- Joins three finger bases to a wrist post. Five a year.
- Datum (y across, z up): the post's centre on the back face.
- Post: 8 mm pilot, 1.5 high; M3 screws from the front at (±7.7, 0) and (0, 7.7); 1.5 mm dowel at (0, −8).
- Bases, on the front, 31 wide, 25 high: centres (±27, 42) and (0, −23). From each centre, "inward" being toward the post: M2.5 screws ±12.6 across, 2.1 and 7.9 inward; 1.5 mm dowels ±12.9 across, 4 outward; a 7 mm cable 6.4 inward, its large plug already fitted; an 8 mm motor tail 3.3 outward, projecting 3.2, with its leads leaving sideways.
- Thumb housing: 31.2 wide inside, floor at z −44, lower corners of 4.2 radius inside; M1.6 screws into both edges at z −23.8 and 3.1.
- Centre cover: 22.7 wide, 1.5 thick, flush with the top at z 54.5; M1.6 from above at y 8; M2 pillars at z 14 and 46.5.
- Load: 10 N up or down at each fingertip, 167 mm ahead.

All three bases stand on one plane, so a flat T does the job: a bar 85 mm wide for the pair and a stem 31.1 mm wide for the thumb. I mill it from 6061 plate. A stem of the thumb housing's own 31.2 mm, down to its floor, would leave the housing no play to slide on. So the stem is 0.1 mm narrower, and its lower edge lies 0.1 mm above the floor, at z −43.9.

Thickness follows from the motor tails. They need pockets 3.7 mm deep, and 4.5 mm of plate leaves a 0.8 mm floor. The thumb's load meets its weakest section at the thumb's upper screws, where about 13 mm of width is left beside the countersinks and the cable slot. There, 10 N × 167 mm gives about 37 MPa, which 6061 carries easily.

A cable with its plug on cannot be threaded through a hole. Each one lies in a slot 7.4 mm wide that is open at the lower edge.

The 1.5 mm dowels are bonded in the post and the bases, and slip into drilled 1.55 mm holes in the plate. A 4 mm dowel stands 2 mm out, but it may be 0.25 mm longer, and in holes 2 mm deep it would then hold the plate off by that much. So the plate's holes are 2.5 mm deep. The threads for housing and cover go into the plate's edges, drilled in a jig.

The model, in CadQuery:

```python
"""Palm plate. The back face is x = 0 and the front faces -x; the post's centre, the brief's datum, is at z = 182.5."""

import cadquery as cq

PALM_TOP, WRIST_Z, THUMB_Z = 237, 182.5, 159.5
PAIR_Y = 27  # each paired finger from the middle
PITCH = {1.6: 0.35, 2: 0.4, 2.5: 0.45, 3: 0.5, 4: 0.7, 6: 1.0}
CLEAR = {1.6: 1.8, 2: 2.2, 2.5: 2.7, 3: 3.4, 6: 6.6, 8: 8.2}
SINK = {1.6: 3.6, 2: 4.4, 2.5: 5.5, 3: 6.3, 6: 13.4}
DOWEL_L = 4
DOWEL_HOLE = 1.55
DOWEL_ROOM = 0.5  # the plate's holes are that much deeper than half a dowel, which may be 0.25 too long
LEAD_IN = 0.3
FLANGE_Y = 8.1
WHEEL_BACK = 4.8
J1_LANE = FLANGE_Y - WHEEL_BACK
BASE_Y = 15.5
BASE_Z = 12.5
SCREW_Y = 12.9
PALM_SCREW_Y = 12.6
PALM_SCREWS = (-2.1, -7.9)
DOWEL_Z = 4
CABLE_D, CABLE_Z = 7, -6.4
PALM_T, PALM_BAR_Z, STEM_Y, HOUSING_Z, COVER_T = 4.5, 208, 15.55, 137, 1.5
HOUSING_PLAY = 0.1  # the stem is that much narrower than the housing's inside, and ends that much above its floor
HOUSING_SCREWS = (158.7, 185.6)
COVER_Y = 11.35
COVER_SCREW_Y = 8
SPACER_Z = (196.5, 229)
TAIL_POCKET, CABLE_SLOT_W = (14, 9.4, 3.7), CABLE_D + 0.4
POST_PILOT = (8, 1.5)
POST_SCREWS, POST_DOWEL = ((7.7, 0), (-7.7, 0), (0, 7.7)), (0, -8)
BOTH = (1, -1)


def tapped(points, d, length):
    """Blind threads of that length, drilled two pitches deeper."""
    return points.cboreHole(d - PITCH[d], d, length, length + 2 * PITCH[d])


def sunk(points, d):
    """Clearance holes for countersunk screws."""
    return points.cskHole(CLEAR[d], SINK[d], 90)


def across(x):
    """Workplane (y, z) at x."""
    return cq.Workplane("YZ", origin=(x, 0, 0))


PAIR_Z = PALM_TOP - BASE_Z
SITES = ((-PAIR_Y, PAIR_Z, 1), (PAIR_Y, PAIR_Z, 1), (0, THUMB_Z, -1))  # each finger's y and z, and which way its back faces

BAR_Y = PAIR_Y + BASE_Y
STEM_Z = HOUSING_Z + COVER_T + HOUSING_PLAY
palm = (
    across(-PALM_T)
    .polyline([
        (-BAR_Y, PALM_TOP), (-BAR_Y, PALM_BAR_Z), (-STEM_Y, PALM_BAR_Z), (-STEM_Y, STEM_Z),
        (STEM_Y, STEM_Z), (STEM_Y, PALM_BAR_Z), (BAR_Y, PALM_BAR_Z), (BAR_Y, PALM_TOP),
    ])
    .close()
    .extrude(PALM_T)
)
palm = palm.edges("|X and <Z").fillet(4.5)
palm = palm.edges("|X").filter(lambda e: abs(e.Center().z - PALM_BAR_Z) < 0.01).fillet(1.5)

# the centre cover lies here
cover = (
    across(-PALM_T)
    .center(0, PALM_TOP + (3 - COVER_T) / 2)
    .rect(2 * (COVER_Y + 1.65), COVER_T + 3)
    .extrude(PALM_T)
    .edges("|X")
    .fillet(1.5)
)
palm = palm.cut(cover)

for y, z, up in SITES:  # each finger's cable is laid in from below, with its plug on
    cable_z = z + up * CABLE_Z
    palm = palm.cut(
        across(-PALM_T)
        .center(y, (HOUSING_Z + cable_z) / 2)
        .slot2D(cable_z - HOUSING_Z + CABLE_SLOT_W, CABLE_SLOT_W, 90)
        .extrude(PALM_T)
    )

# room for the motors' tails, and for their leads
palm = palm.cut(
    across(-PALM_T)
    .pushPoints([(y, z + up * J1_LANE) for y, z, up in SITES])
    .slot2D(TAIL_POCKET[0], TAIL_POCKET[1])
    .extrude(TAIL_POCKET[2])
)

# the post's seat, with its lead-in, and its dowel
palm = (
    palm.copyWorkplane(across(0))
    .pushPoints([(0, WRIST_Z)])
    .hole(POST_PILOT[0], POST_PILOT[1] + 0.5)
    .edges(cq.selectors.NearestToPointSelector((0, 0, WRIST_Z)))
    .chamfer(LEAD_IN)
)
palm = (
    palm.copyWorkplane(across(0))
    .pushPoints([(POST_DOWEL[0], WRIST_Z + POST_DOWEL[1])])
    .hole(DOWEL_HOLE, DOWEL_L / 2 + DOWEL_ROOM)
)

# the fingers' screws, from the back
palm = sunk(
    palm.copyWorkplane(across(0)).pushPoints(
        [(y + s * PALM_SCREW_Y, z + up * dz) for y, z, up in SITES for s in BOTH for dz in PALM_SCREWS]
    ),
    2.5,
)

# the fingers' dowels, the post's screws and the spacers' threads, from the front
front = cq.Workplane("ZY", origin=(-PALM_T, 0, 0))  # (z, y)
palm = (
    palm.copyWorkplane(front)
    .pushPoints([(z + up * DOWEL_Z, y + s * SCREW_Y) for y, z, up in SITES for s in BOTH])
    .hole(DOWEL_HOLE, DOWEL_L / 2 + DOWEL_ROOM)
)
palm = sunk(palm.copyWorkplane(front).pushPoints([(WRIST_Z + z, y) for y, z in POST_SCREWS]), 3)
palm = palm.copyWorkplane(front).pushPoints([(z, 0) for z in SPACER_Z]).hole(2)

# the housing's screws, from both sides, and the cover's, from above
for s in BOTH:
    side = cq.Workplane(cq.Plane(origin=(-PALM_T / 2, s * STEM_Y, 0), xDir=(0, 0, 1), normal=(0, s, 0)))
    palm = tapped(palm.copyWorkplane(side).pushPoints([(z, 0) for z in HOUSING_SCREWS]), 1.6, 3.1)
top = cq.Workplane("XY", origin=(-PALM_T / 2, COVER_SCREW_Y, PALM_TOP - COVER_T))
palm = tapped(palm.copyWorkplane(top).pushPoints([(0, 0)]), 1.6, 3.1)

result = palm
```
